This end piece carries a 4.6 kg servo motor on the customer's machine and holds its front bearing; 10,000 are needed a year, at most 98 mm square. From the mounting face and shaft axis, it needs a pilot 80 j6 up to 3 mm high, made on a lathe that holds a 0.021 mm band, and four 7 mm bolt holes on a 100 mm circle at 45 degrees; 10 mm back it meets a housing, centred in its 74 mm bore (+0/-0.03), with M4 threads at (-23, 39), (-39, -23), (23, -39) and (39, 23), seen from the front, for cap screws put in from that side. A 40 x 12 bearing lies 10.5 to 22.5 mm back, loads it with 511 N radially and must be held both ways along the axis; a 47 x 7 shaft seal may be added ahead of it, and the windings begin 26 mm back inside 24 mm radius and 23 mm back farther out.

The corners round the bolt holes are solid and 10 mm thick, too thick for sound pressure die casting, so I cast A356 in a gravity die parted on the rear face. The sides have 1.5 degrees of draft and turned faces have 1 mm of stock.

Pilot, mounting face, seal seat and bearing seat are turned in one chucking, which keeps them concentric. The pilot comes out at 79.991 to 80.012, 0.002 below j6 at worst. The bearing seat is N7 and ends in a 3 mm wide shoulder; a 42.5 mm groove takes a DIN 472 circlip. The rear spigot, 73.95 to 73.97, has at most 0.05 mm of play in the housing.

Each M4 head sits in an open notch 6.3 mm deep, so it stays 2.3 mm under the mounting face, on 3.7 mm of metal. A 6 mm deep ring recess with eight ribs thins the metal between hub and pilot. The hub ends 24.5 mm back, clear of the windings.

The part in build123d (millimetres):

```python
"""Flange."""

import functools
import math
from build123d import *

STOCK = 1
LEAD_IN = 0.5
EDGE_BREAK = 0.3  # round the machined outer faces, and at the mounting holes
CLEAR = {2: 2.2, 3: 3.4, 4: 4.5}
FLANGE_W, FLANGE_T, FLANGE_R, FLANGE_DRAFT = 89.4, 10, 8, 1.5
AXIS_H = FLANGE_W / 2
PILOT_D, PILOT_H = 80, 2.7
BOLT_CIRCLE, BOLT_HOLE, BOLT_SEAT = 100, 7, (12, 0.5)  # the seats of the bolt heads are spot-faced: diameter, depth
NOTCH_DEPTH, NOTCH_R, NOTCH_MOUTH, NOTCH_DRAFT = 6.3, 4, (14.5, 29), 3
RECESS_R, RECESS_DEPTH, FLANGE_RIB = (27, 36.5), 6, 2.5
SEAL_D, SEAL_W, NOSE_H = 47, 7, 1.5  # seat of the optional 17 x 47 x 7 shaft seal
FLANGE_HUB_D, FLANGE_HUB_HOLE, FLANGE_HUB_Z = 47, 34, -24.5
SPIGOT_H, SPIGOT_WALL, SPIGOT_PLAY = 3, 3.5, 0.05
SCREW_OUT = 39
SCREW_ACROSS = 23
FRONT_BORE = 74
FRONT_SCREWS = [(-SCREW_ACROSS, SCREW_OUT), (-SCREW_OUT, -SCREW_ACROSS), (SCREW_ACROSS, -SCREW_OUT), (SCREW_OUT, SCREW_ACROSS)]
FRONT_BEARING = (17, 40, 12, 24.4)
FRONT_BEARING_Z = -22.5
SEAT_FIT = 0.015
CIRCLIP_Z = FRONT_BEARING_Z + FRONT_BEARING[2]
BORE_CLIP = (42.5, 1.85, 1.75)


def polar(radius, angle):
    return radius * math.cos(math.radians(angle)), radius * math.sin(math.radians(angle))


def spaced(radius, count, start=0):
    return [polar(radius, start + k * 360 / count) for k in range(count)]


def lean(depth, angle):
    return depth * math.tan(math.radians(angle))


BOLTS = spaced(BOLT_CIRCLE / 2, 4, 45)


def outline(points, plane=Plane.XY):
    """A closed outline; a third number rounds that corner."""
    with BuildSketch(plane) as sketch:
        Polygon(*[p[:2] for p in points], align=None)
        for p in points:
            if len(p) == 3:
                fillet(sketch.vertices().sort_by_distance(p[:2])[0], p[2])
    return sketch.sketch


def profile(points):
    """Half a section as (radius, z), to revolve about Z."""
    return outline(points, Plane.XZ)


def edge_break(rim):
    """What a chamfer takes off round a face with that outline; the face lies on z = 0, the metal below it."""
    deep = 2 * EDGE_BREAK
    with BuildPart() as waste:
        with BuildSketch(Plane.XY.offset(-deep)):
            offset(rim, EDGE_BREAK, kind=Kind.INTERSECTION)
        root = waste.pending_faces[:]
        extrude(root, deep)
        extrude(root, deep, taper=45, mode=Mode.SUBTRACT)
    return waste.part


def upward(points, z):
    return [Location((x, y, z), (180, 0, 0)) for x, y in points]


def downward(points, z):
    return [Location((x, y, z)) for x, y in points]


def flange_notch():
    """The floor of a notch for the head of a housing screw."""
    return outline([(-NOTCH_MOUTH[1], AXIS_H + 1), (-SCREW_ACROSS - NOTCH_R - 0.3, SCREW_OUT - NOTCH_R, NOTCH_R - 0.5),
                    (-SCREW_ACROSS + NOTCH_R - 1, SCREW_OUT - NOTCH_R, NOTCH_R), (-NOTCH_MOUTH[0], AXIS_H + 1)])


def flange_casting():
    back, front, tip = -FLANGE_T - STOCK, STOCK, PILOT_H + STOCK
    pilot, spigot, hub = PILOT_D / 2 + STOCK, FRONT_BORE / 2 + STOCK, FLANGE_HUB_D / 2
    seal, seat, hole = SEAL_D / 2 - STOCK, FRONT_BEARING[1] / 2 - STOCK, FLANGE_HUB_HOLE / 2
    seal_floor, seat_floor, spigot_end = NOSE_H - SEAL_W + STOCK, FRONT_BEARING_Z + STOCK, back - SPIGOT_H
    with BuildPart() as flange:
        with BuildSketch(Plane.XY.offset(back)):
            RectangleRounded(FLANGE_W, FLANGE_W, FLANGE_R)
        extrude(amount=front - back, taper=FLANGE_DRAFT)
        revolve(profile([(0, tip), (pilot - 0.15, tip), (pilot, front, 1.5), (pilot + 2, front), (pilot + 2, back), (spigot, back, 1.5), (spigot - 0.15, spigot_end), (spigot - SPIGOT_WALL, spigot_end),
                         (spigot - SPIGOT_WALL - 0.3, back, 1.5), (hub + 0.5, back, 1.5), (hub, FLANGE_HUB_Z, 1), (0, FLANGE_HUB_Z)]), Axis.Z)
        inner, outer = RECESS_R
        revolve(profile([(0, tip), (outer + 0.55, tip), (outer, -RECESS_DEPTH, 1.5), (inner, -RECESS_DEPTH, 1.5), (inner - 0.5, NOSE_H), (seal, NOSE_H), (seal - 0.5, seal_floor, 1.5),
                         (seat, seal_floor), (seat - 0.7, seat_floor), (hole + 0.3, seat_floor), (hole, FLANGE_HUB_Z), (0, FLANGE_HUB_Z)]), Axis.Z, mode=Mode.SUBTRACT)
        with BuildSketch(Plane.XY.offset(-RECESS_DEPTH)):  # ribs between hub and pilot
            with PolarLocations((inner + outer) / 2, 8):
                Rectangle(outer - inner + 3, FLANGE_RIB + 0.6)
        extrude(amount=RECESS_DEPTH - 1, taper=4)
        with BuildSketch(Plane.XY.offset(-NOTCH_DEPTH)):
            with PolarLocations(0, 4):
                add(flange_notch())
        extrude(amount=NOTCH_DEPTH + tip, taper=-NOTCH_DRAFT, mode=Mode.SUBTRACT)
    return flange.part


def flange_bore():
    """Seal seat and bearing seat, from the nose inward."""
    seal, seat, floor = SEAL_D / 2, (FRONT_BEARING[1] - SEAT_FIT) / 2, NOSE_H - SEAL_W
    return [(seal + LEAD_IN, NOSE_H), (seal, NOSE_H - LEAD_IN), (seal, floor), (seat + LEAD_IN, floor), (seat, floor - LEAD_IN), (seat, FRONT_BEARING_Z), (FLANGE_HUB_HOLE / 2, FRONT_BEARING_Z)]


def flange_pilot():
    return [(RECESS_R[1], PILOT_H), (PILOT_D / 2 - 0.3, PILOT_H), (PILOT_D / 2, PILOT_H - 0.3), (PILOT_D / 2, 0)]


def flange_spigot():
    radius, end = (FRONT_BORE - SPIGOT_PLAY) / 2, -FLANGE_T - SPIGOT_H
    return [(radius - SPIGOT_WALL, end), (radius - LEAD_IN, end), (radius, end + LEAD_IN), (radius, -FLANGE_T)]


def flange_rim(z):
    """The outline of the drafted casting, where a face is turned at z."""
    draft = lean(FLANGE_T + STOCK + z, FLANGE_DRAFT)
    with BuildSketch() as rim:
        RectangleRounded(FLANGE_W - 2 * draft, FLANGE_W - 2 * draft, FLANGE_R - draft)
        if z > -NOTCH_DEPTH:
            notch = offset(flange_notch(), lean(NOTCH_DEPTH + z, NOTCH_DRAFT), mode=Mode.PRIVATE)
            with PolarLocations(0, 4):
                add(notch, mode=Mode.SUBTRACT)
    return rim.sketch


@functools.cache
def make_flange():
    with BuildPart() as flange:
        add(flange_casting())
        revolve(profile([*flange_pilot(), (FLANGE_W, 0), (FLANGE_W, FLANGE_T), (RECESS_R[1], FLANGE_T)]), Axis.Z, mode=Mode.SUBTRACT)
        revolve(profile([*flange_spigot(), (FLANGE_W, -FLANGE_T), (FLANGE_W, FLANGE_HUB_Z), (flange_spigot()[0][0], FLANGE_HUB_Z)]), Axis.Z, mode=Mode.SUBTRACT)
        revolve(profile([*flange_bore(), (0, FRONT_BEARING_Z), (0, NOSE_H)]), Axis.Z, mode=Mode.SUBTRACT)
        add(edge_break(flange_rim(0)), mode=Mode.SUBTRACT)
        with Locations(upward([(0, 0)], -FLANGE_T)):
            add(edge_break(flange_rim(-FLANGE_T)), mode=Mode.SUBTRACT)
        with Locations((0, 0, CIRCLIP_Z + BORE_CLIP[2] - BORE_CLIP[1] / 2)):
            Cylinder(BORE_CLIP[0] / 2, BORE_CLIP[1], mode=Mode.SUBTRACT)
        with Locations(upward(BOLTS, -FLANGE_T)):
            CounterBoreHole(BOLT_HOLE / 2, BOLT_SEAT[0] / 2, BOLT_SEAT[1])
        mouths = flange.edges(Select.LAST).filter_by(GeomType.CIRCLE)
        chamfer(mouths.filter_by(lambda edge: edge.radius < BOLT_SEAT[0] / 2 - 1) + mouths.group_by(Axis.Z)[0], EDGE_BREAK)
        with Locations(downward(FRONT_SCREWS, -NOTCH_DEPTH)):
            Hole(CLEAR[4] / 2, FLANGE_T - NOTCH_DEPTH)
    return flange.part


result = make_flange()
```
